On a relay's 40 A terminals, something has to spread the screw's force over the conductor: either a 4.1 mm wire lying on one side of the screw, or a lug up to 12 mm wide. That is this part. It must rise with the screw to leave 5.8 mm open, and stay square while the screw turns.

Use the screw's axis and the terminal's top face as datum.

- The terminal is 11.5 mm wide and ends 4.5 mm towards the wire entry.
- The M4 screw has an 8 mm flange. Below it comes a neck 3.3 mm in diameter and 1.5 mm long, then the thread.
- A plastic wall 12 mm wide stands 7.2 mm behind the axis, up to 9.4 mm high.
- There is 6.2 mm of room to each side and 5.8 mm towards the entry.

Tightening to 2 N·m gives about 2,500 N, and the wire must hold against a 90 N pull. Expect vibration and occasional condensation. Yearly need: 200,000.

A flat plate serves both wire and lug, so I stamp one from 1.2 mm mild steel and zinc plate it against condensation. It is 11.5 mm wide, like the terminal, and ends level with it at the entry.

Thin plate is enough because the screw's flange backs it. A 4.1 mm wire against the screw has its centre 2 + 2.05 = 4.05 mm from the axis, almost under the flange's 4 mm rim. The plate is therefore mainly squeezed there, with little bending. Even with half the screw's force on the wire, friction of 0.2 on two faces holds 1,250 × 0.2 × 2 = 500 N against the 90 N pull.

The plate reaches 7 mm back, 0.2 mm short of the wall. When the screw tries to turn it, its straight rear edge meets the wall.

A ring dent 0.4 mm deep in the underside closes the hole to 3.5 mm once the plate is on the screw. The neck turns freely in it, but the 4 mm thread cannot pass and lifts the plate.

The part in build123d (millimetres):

```python
"""Load clamp."""

from build123d import *

PLAY = 0.2
M4 = (4, 0.7)
CLAMP_T = 1.2
CLAMP_R = 0.6
CLAMP_BACK = 7
DENT_W = 0.6
DENT_DEPTH = 0.4
PALM_W = 11.5
TIP = 4.5


def mirrored(half):
    """A whole outline from the corners (x, y, radius) of its right half."""
    return half + [(-x, y, r) for x, y, r in reversed(half)]


def rounded_outline(corners):
    with BuildSketch() as outline:
        Polygon(*[c[:2] for c in corners], align=None)
        for x, y, r in corners:
            fillet(outline.vertices().sort_by_distance((x, y, 0))[0], r)
    return outline.sketch


def neck(thread):
    """The diameter of the groove under the head, in which the clamp rides."""
    return thread[0] - thread[1]


def clamp_corners(width):
    return mirrored([(width / 2, -CLAMP_BACK, CLAMP_R), (width / 2, TIP, CLAMP_R)])


def clamp_plate(width, hole):
    with BuildPart() as plate:
        with BuildSketch():
            add(rounded_outline(clamp_corners(width)))
            Circle(hole / 2, mode=Mode.SUBTRACT)
        extrude(amount=CLAMP_T)
    return plate.part


width = PALM_W
thread = M4

r = thread[0] / 2 + PLAY
with BuildPart() as clamp:
    add(clamp_plate(width, neck(thread) + PLAY))
    with BuildSketch():
        Circle(r + DENT_W)
        Circle(r, mode=Mode.SUBTRACT)
    extrude(amount=DENT_DEPTH, mode=Mode.SUBTRACT)

result = clamp.part
```
